- Seals a mains cord where it enters the end wall of an outdoor charger's box.
- Cord: round, smooth TPU jacket, 11 mm across.
- Wall: 3 mm thick, leaning 3.7° from square to the cord, with a plain round hole of 15 mm on the cord's axis. The hole is the datum.
- It goes in by hand from outside, before the cord is threaded.
- The cord is anchored 11 mm further in, so no pull reaches this piece.
- IP54, sun and rain, -25 to +50 °C.
- 30,000 a year.

The gap between cord and hole is 2 mm all round, and the seal has to press on both. EPDM stands weather and cold, and a moulded ring needs no fastener.

The bore is 11 mm, the cord's own size. The squeeze comes from the waist instead: it is 16 mm across in a 15 mm hole, so its 2.5 mm of rubber is pressed to 2 mm, a fifth, and that pressure closes the bore on the jacket.

Lips of 19 mm on both sides of the 3 mm waist keep it in the wall. The inner lip runs down to 14 mm at its end, so it starts in the hole and folds as it is pushed through. The outer lip is a flat collar 1.8 mm thick that stops the push. The wall's lean moves its faces by 0.6 mm at the lips' edges; the rubber gives that much, and 2.5 mm of the waist's length still bears in the hole where the lean takes most. The undercuts are small enough to form with two side cores.

CAD program (FreeCAD, mm):

```python
"""Cord grommet."""

import FreeCAD as App
import Part
from FreeCAD import Vector

WALL = 3
CORD_D = 11
GROMMET_WALL = 2
GROMMET_LIP = 2


def turned(*profile):
    """A round body from (diameter, z) corners."""
    points = [Vector(d / 2, 0, z) for d, z in profile]
    face = Part.Face(Part.makePolygon(points + points[:1]))
    return face.revolve(Vector(0, 0, 0), Vector(0, 0, 1), 360)


cable = CORD_D

hole, half = cable + 2 * GROMMET_WALL, WALL / 2
waist, lip = hole + 1, hole + 2 * GROMMET_LIP

result = turned((cable, -half - 3), (hole - 1, -half - 3), (lip, -half - 1.5), (lip, -half), (waist, -half),
                (waist, half), (lip, half), (lip, half + 1.8), (cable, half + 1.8))
Part.show(result)
```
